Needed: 20,000 housings a year that carry a servo motor's rear bearing and, behind it, its holding brake, within 80 mm square, its corners open for the 10 mm heads of the motor's four M6 mounting screws, which go in from the rear on a 90 mm circle at 45 degrees and every 90. Angles run anticlockwise, seen from the rear. From the front joint, where a frame of 75 mm bore meets it, the bearing (35 mm outside) lies from -7.5 to 3.5 mm, must slide against a spring washer in 1.2 mm of room and brings 150 N across; the shaft's brake hub, 23.75 mm across, must pass through behind it; the winding's ring board, 68 mm outside and 44 mm inside, lies round the bearing from -4.1 to -2.5 mm, with live solder to -1.7 mm that needs 3 mm of air to metal, and insulated wires to 1.8 mm; brake plates of 66.5 mm start at 8 mm, with three 5.7 mm screw heads standing 1.65 mm in front of them on a 59 mm circle at 105, 225 and 345 degrees, and the brake's body, 69.92 mm across, seats at 18.15 mm on three M3 screws on a 62 mm circle at 45, 165 and 285 degrees, with 4 N m. A cap with a 69.7 mm lip and a 1.5 mm O-ring closes the rear at 43.8 mm by four M4 screws on an 82 mm circle at 121 degrees and every 90, four M4 body screws clamp from the rear at 59 degrees likewise, and at 180 degrees, 23.1 mm back, a cable outlet has two M2 screws 16.4 mm apart and passes a 4.2 x 3 mm plug; all joints are watertight.

The brake has to go in from behind, so the housing is a cup that opens rearward, with the bearing in its front wall. Walls, posts and ribs in one piece suit die casting in A380; the seats are turned afterwards.

The front wall is 3 mm thick, with six low ribs and a 40 mm boss round the bearing. The bearing's seat is 35.02 mm, so its ring can slide as the body warms. Three posts grow out of the side wall and are faced to carry the brake. The 70 mm bore centres the brake with 0.08 mm of play.

The body screws' heads, 4 mm high, lie in open notches 4.5 mm deep, below the cap's joint. Their holes are cored for most of the length and then drilled to 4.5 mm.

The outside has only 0.6 degrees of draft. At the rear, at least 2.6 mm of wall remains between the O-ring's recess and the corner recesses, but only about 0.5 mm at the mouth beside the notches, the weakest spot. The cap's and outlet's screw holes are blind, so they cannot leak.

The model, in build123d:

```python
"""Brake housing.

z runs rearward from the motor's mounting face, so the front joint lies at z = 82.5 (FRAME_REAR). Angles run from +x toward +y.
"""

import math
from functools import cache
from build123d import *
from build123d.topology import topo_explore_connected_faces

SIDE = 80
LUG_WIDTH, LUG_R, RECESS_R = 52.6, 4, 5.5
FRAME_REAR = 82.5
HOUSING_REAR = 126.3
SCREW_PCD, BODY_SCREW_ANGLE, CAP_SCREW_ANGLE = 82, 59, 121  # two pinwheels of four M4
STOCK, LEAD_IN = 0.5, 0.4  # on machined faces of castings; chamfer of seats
SLIP = 0.04
CAST_DRAFT = 1.5
CORE_DRAFT = 3
CLEARANCE = {2: 2.4, 3: 3.4, 4: 4.5}
TAP_DRILL = {2: 1.6, 3: 2.5, 4: 3.3, 5: 4.2}
PITCH = {2: 0.4, 3: 0.5, 4: 0.7, 5: 0.8}
GROOVE_WIDTH = 1.4
GROOVE_DEPTH = 0.75
GROOVE_FROM_JOINT = 1.3
SPIGOT_LEAD = (0.3, 0.4)
SPIGOT_BORE = 71.6
RIB_T = 2.4
REAR_BEARING, REAR_BEARING_AT = (15, 21.4, 22, 35, 11), 75
BEARING_FLOAT = 0.02
WASHER_AT = REAR_BEARING_AT + REAR_BEARING[4]
WASHER_ROOM = 1.2
STATOR_D = 75
HOUSING_DRAFT, NOTCH_DEPTH, NOTCH_R = 0.6, 4.5, 4
HOUSING_SPIGOT_AT, WEB_FRONT, WEB_REAR = 76.8, 85, 88
HOUSING_GROOVE_AT = FRAME_REAR - GROOVE_FROM_JOINT - GROOVE_WIDTH
HOUSING_BOSS_D, HOUSING_BOSS_AT, HOUSING_BOSS_REAR, HOUSING_LIP_D, HOUSING_RIB_REAR, HOUSING_RIB_FILLET = 40, 74.5, 89.8, 28, 89.8, 0.5
BRAKE_ROOM_D, BRAKE_BORE, POST_PCD, POST_D, POST_THREAD_DEPTH, CAP_THREAD_DEPTH = 68.4, 70, 62, 6.4, 7, 10
CORED_D, CORED_DEPTH, POST_CORE_D, POST_CORE_DEPTH, LEAD_DEPTH = 5.2, 29, 4, 5, 9.5  # cored holes in lugs and posts
FIXED_PLATE_AT, FIXED_PLATE_T, LINING_T, ARMATURE_T, AIR_GAP = 90.5, 3, 3, 4, 0.15
LINING_AT = FIXED_PLATE_AT + FIXED_PLATE_T
ARMATURE_AT = LINING_AT + LINING_T
YOKE_AT = ARMATURE_AT + ARMATURE_T + AIR_GAP
SPRING_ANGLE = 15
POST_ANGLE = 45
BRAKE_PLUG_HOLE = 6
CAP_LIP_PLAY = 0.3
CAP_GROOVE_WIDTH = 2
CAP_GROOVE_DEPTH = 1.15
CAP_LEAD, CAP_COLLAR_H = (0.4, 1.1), 0.6  # the recess's 20 degree mouth, and the collar that pushes the O-ring past it
CAP_GROOVE_AT = HOUSING_REAR - CAP_COLLAR_H - CAP_GROOVE_WIDTH
SIGNAL_OUTLET = dict(box=(10, 11.4, 3.5, 1.8), foot=(10.6, 22), height=14.4, axis=8.3, neck=0.5, screws=16.4, chamber=6, ring=7)
BRAKE_XYZ = (-39.4, 0, 105.6)
SEAT_CORNER_R = 3
OUTLET_THREAD_DEPTH = 3.1
OUTLET_DRILL_DEPTH = 3.8
FORWARD = Rot(180, 0, 0)  # turns a piece's +z toward the shaft end
FROM_BELOW = (Align.CENTER, Align.CENTER, Align.MIN)


def tan(degrees):
    return math.tan(math.radians(degrees))


def polar(radius, angle):
    return radius * math.cos(math.radians(angle)), radius * math.sin(math.radians(angle))


def circle_of(diameter, count, start):
    return [polar(diameter / 2, start + 360 * k / count) for k in range(count)]


def at_depth(points, z):
    return [(x, y, z) for x, y in points]


BODY_SCREWS = circle_of(SCREW_PCD, 4, BODY_SCREW_ANGLE)
CAP_SCREWS = circle_of(SCREW_PCD, 4, CAP_SCREW_ANGLE)
POSTS = circle_of(POST_PCD, 3, POST_ANGLE)


def outlet_screws(outlet, xyz):
    return [(xyz[0], xyz[1] + side * outlet["screws"] / 2, xyz[2]) for side in (-1, 1)]


def outline(points, plane=Plane.XY):
    """A closed outline; a point's third number, if any, rounds that corner."""
    with BuildSketch(plane) as sketch:
        with BuildLine():
            Polyline(*(point[:2] for point in points), close=True)
        make_face()
        for x, y, radius in (point for point in points if len(point) == 3):
            fillet(sketch.vertices().sort_by_distance((x, y, 0))[0], radius)
    return sketch.sketch


def half_section(points):
    """A section of (r, z) points, to be revolved about z."""
    return outline(points, Plane.XZ)


def ring_section(bore, outside, front, rear):
    return half_section([(bore / 2, front), (outside / 2, front), (outside / 2, rear), (bore / 2, rear)])


def circles(points, diameter, z=0):
    with BuildSketch(Plane.XY.offset(z)) as sketch:
        with Locations(*points):
            Circle(diameter / 2)
    return sketch.sketch


def body_outline(z=0, side=SIDE):
    """Four flats, and four recesses that clear the heads of the mounting screws."""
    inset = (SIDE - side) / 2
    with BuildSketch(Plane.XY.offset(z)) as sketch:
        Rectangle(side, LUG_WIDTH - 2 * inset)
        Rectangle(LUG_WIDTH - 2 * inset, side)
        corners = sketch.vertices().group_by(SortBy.DISTANCE)
        fillet(corners[0], RECESS_R + inset)
        fillet(sketch.vertices().group_by(SortBy.DISTANCE)[-1], LUG_R - inset)
    return sketch.sketch


def corner_notches(first_screw, radius, z):
    """Room round four screw heads, open toward the lug's flat and toward the recess."""
    x, y = first_screw
    with BuildSketch(Plane.XY.offset(z)) as sketch:
        with PolarLocations(0, 4):
            with Locations((x + math.copysign(radius, x), y + radius)):
                RectangleRounded(4 * radius, 4 * radius, radius)
    return sketch.sketch


def ribs(inner, outer, count, start, z):
    with BuildSketch(Plane.XY.offset(z)) as sketch:
        with PolarLocations((inner + outer) / 2, count, start):
            Rectangle(outer - inner, RIB_T)
    return sketch.sketch


def roots(part, floor):
    """The inside corners of ribs, posts and bosses between a casting's hub and its wall, from its floor up."""
    between = [edge for edge in part.edges() if 20 < math.hypot((edge @ 0.5).X, (edge @ 0.5).Y) < 36.5 and (edge @ 0.5).Z > floor - 0.1]
    return [edge for edge in between if len(topo_explore_connected_faces(edge)) == 2 and edge.is_interior]


def tapped_hole(size, depth):
    """A blind thread along +z, with its tap drill three pitches deeper."""
    core, drilled = TAP_DRILL[size] / 2, depth + 3 * PITCH[size]
    with BuildPart() as hole:
        revolve(half_section([(0, 0), (size / 2, 0), (size / 2, depth), (core, depth), (core, drilled), (0, drilled + core * tan(20))]), Axis.Z)
    return hole.part


def outlet_screw_hole():
    """Blind, with a flat floor, so that no water passes the outlet's O-ring by it."""
    with BuildPart() as hole:
        Cylinder(1, OUTLET_THREAD_DEPTH, align=FROM_BELOW)
        Cylinder(TAP_DRILL[2] / 2, OUTLET_DRILL_DEPTH, align=FROM_BELOW)
    return hole.part


def housing_spigot_path():
    spigot, (across, along) = (STATOR_D - SLIP) / 2, SPIGOT_LEAD
    return [(spigot - across, HOUSING_SPIGOT_AT), (spigot, HOUSING_SPIGOT_AT + along), (spigot, FRAME_REAR), (SIDE * 0.6, FRAME_REAR)]


def housing_seat_path():
    seat, floor = (REAR_BEARING[3] + BEARING_FLOAT) / 2, WASHER_AT + WASHER_ROOM
    return [(seat + LEAD_IN, HOUSING_BOSS_AT), (seat, HOUSING_BOSS_AT + LEAD_IN), (seat, floor), (HOUSING_LIP_D / 2, floor), (HOUSING_LIP_D / 2, HOUSING_BOSS_REAR + 1)]


def housing_bore_path():
    """The cap's O-ring recess, the brake's seat, and the tops of its three posts."""
    bore, recess, (across, along) = BRAKE_BORE / 2, (BRAKE_BORE - CAP_LIP_PLAY) / 2 + CAP_GROOVE_DEPTH, CAP_LEAD
    return [(recess + across, HOUSING_REAR), (recess, HOUSING_REAR - along), (recess, CAP_GROOVE_AT), (bore + 0.3, CAP_GROOVE_AT), (bore, CAP_GROOVE_AT - 0.3),
            (bore, YOKE_AT), ((POST_PCD - POST_D) / 2 - 1, YOKE_AT)]


@cache
def housing_casting():
    parting, front, boss_front, rear = FRAME_REAR - STOCK, HOUSING_SPIGOT_AT - STOCK, HOUSING_BOSS_AT - STOCK, HOUSING_REAR + STOCK
    boss, room, seat, floor = HOUSING_BOSS_D / 2, BRAKE_ROOM_D / 2, REAR_BEARING[3] / 2 - STOCK / 2, WASHER_AT + WASHER_ROOM - STOCK
    with BuildPart() as casting:
        extrude(body_outline(parting), rear - parting, taper=HOUSING_DRAFT)
        extrude(corner_notches(BODY_SCREWS[0], NOTCH_R, HOUSING_REAR - NOTCH_DEPTH), NOTCH_DEPTH + 1, taper=-CAST_DRAFT, mode=Mode.SUBTRACT)
        extrude(circles([(0, 0)], STATOR_D + 2 * STOCK, parting), front - parting, taper=CAST_DRAFT)
        revolve(half_section([(0, front), (SPIGOT_BORE / 2, front), (SPIGOT_BORE / 2 - 0.45, WEB_FRONT, 1.2), (0, WEB_FRONT)]), Axis.Z, mode=Mode.SUBTRACT)
        revolve(half_section([(0, boss_front), (boss, boss_front), (boss + 0.45, WEB_FRONT, 1.2), (boss + 4, WEB_FRONT), (boss + 4, WEB_REAR), (0, WEB_REAR)]), Axis.Z)
        revolve(half_section([(0, rear), (0, HOUSING_BOSS_REAR), (boss, HOUSING_BOSS_REAR), (boss + 0.2, WEB_REAR, 0.8),
                              (room - 0.4, WEB_REAR, 1.2), (room + 0.55, rear)]), Axis.Z, mode=Mode.SUBTRACT)
        with BuildSketch(Plane.XY.offset(YOKE_AT + STOCK)):  # the brake's posts: drops whose points run into the wall
            with PolarLocations(POST_PCD / 2, 3, POST_ANGLE):
                Circle(POST_D / 2)
                Polygon((0, 0), polar(POST_D / 2, -60), (POST_D, 0), polar(POST_D / 2, 60), align=None)
        extrude(amount=WEB_REAR - YOKE_AT - 1, taper=-CAST_DRAFT)
        extrude(ribs(boss - 1, room + 1, 6, SPRING_ANGLE, WEB_REAR - 1), HOUSING_RIB_REAR - WEB_REAR + 1, taper=CORE_DRAFT)
        revolve(half_section([(0, boss_front), (seat, boss_front), (seat - 0.6, floor, 1), (0, floor)]), Axis.Z, mode=Mode.SUBTRACT)
        extrude(circles(CAP_SCREWS + BODY_SCREWS, CORED_D, parting), CORED_DEPTH, taper=CAST_DRAFT, mode=Mode.SUBTRACT)
        extrude(circles(POSTS, POST_CORE_D, WEB_FRONT), POST_CORE_DEPTH, taper=CORE_DRAFT, mode=Mode.SUBTRACT)
        for points, d, top in ((CAP_SCREWS, TAP_DRILL[4], rear), (BODY_SCREWS, CLEARANCE[4], HOUSING_REAR - NOTCH_DEPTH)):
            extrude(circles(points, d - 0.2, top), -LEAD_DEPTH, taper=2, mode=Mode.SUBTRACT)  # leads for the drills
        fillet(roots(casting.part, WEB_REAR), HOUSING_RIB_FILLET)
    return casting.part


outside, between, before, beyond = SIDE * 0.6, HOUSING_BOSS_D / 2 + 4, HOUSING_BOSS_AT - 2, HOUSING_REAR + 2
with BuildPart() as housing:
    add(housing_casting())
    revolve(half_section([(0, HOUSING_BOSS_AT), (between, HOUSING_BOSS_AT), (between, HOUSING_SPIGOT_AT), *housing_spigot_path(), (outside, before), (0, before)]),
            Axis.Z, mode=Mode.SUBTRACT)
    revolve(ring_section(STATOR_D - 2 * GROOVE_DEPTH, SIDE, HOUSING_GROOVE_AT, HOUSING_GROOVE_AT + GROOVE_WIDTH), Axis.Z, mode=Mode.SUBTRACT)
    revolve(half_section([(0, HOUSING_BOSS_AT), *housing_seat_path(), (0, HOUSING_BOSS_REAR + 1)]), Axis.Z, mode=Mode.SUBTRACT)
    revolve(half_section([(0, beyond), (outside, beyond), (outside, HOUSING_REAR), *housing_bore_path(), (0, YOKE_AT)]), Axis.Z, mode=Mode.SUBTRACT)
    extrude(circles(BODY_SCREWS, CLEARANCE[4]), HOUSING_REAR, mode=Mode.SUBTRACT)
    with Locations(*[Pos(p) * FORWARD for p in at_depth(CAP_SCREWS, HOUSING_REAR)]):
        add(tapped_hole(4, CAP_THREAD_DEPTH), mode=Mode.SUBTRACT)
    with Locations(*[Pos(p) * FORWARD for p in at_depth(POSTS, YOKE_AT)]):
        add(tapped_hole(3, POST_THREAD_DEPTH), mode=Mode.SUBTRACT)
    with BuildSketch(Plane(BRAKE_XYZ, x_dir=(0, 0, 1), z_dir=(-1, 0, 0))):  # the outlet's seat, skimmed out of the draft
        RectangleRounded(SIGNAL_OUTLET["foot"][0] + 1, SIGNAL_OUTLET["foot"][1] + 1, SEAT_CORNER_R)
    extrude(amount=1, mode=Mode.SUBTRACT)
    with Locations(Location(BRAKE_XYZ, (0, 90, 0))):
        Cylinder(BRAKE_PLUG_HOLE / 2, 7, align=FROM_BELOW, mode=Mode.SUBTRACT)
    with Locations(*[Location(p, (0, 90, 0)) for p in outlet_screws(SIGNAL_OUTLET, BRAKE_XYZ)]):
        add(outlet_screw_hole(), mode=Mode.SUBTRACT)

result = housing.part
```
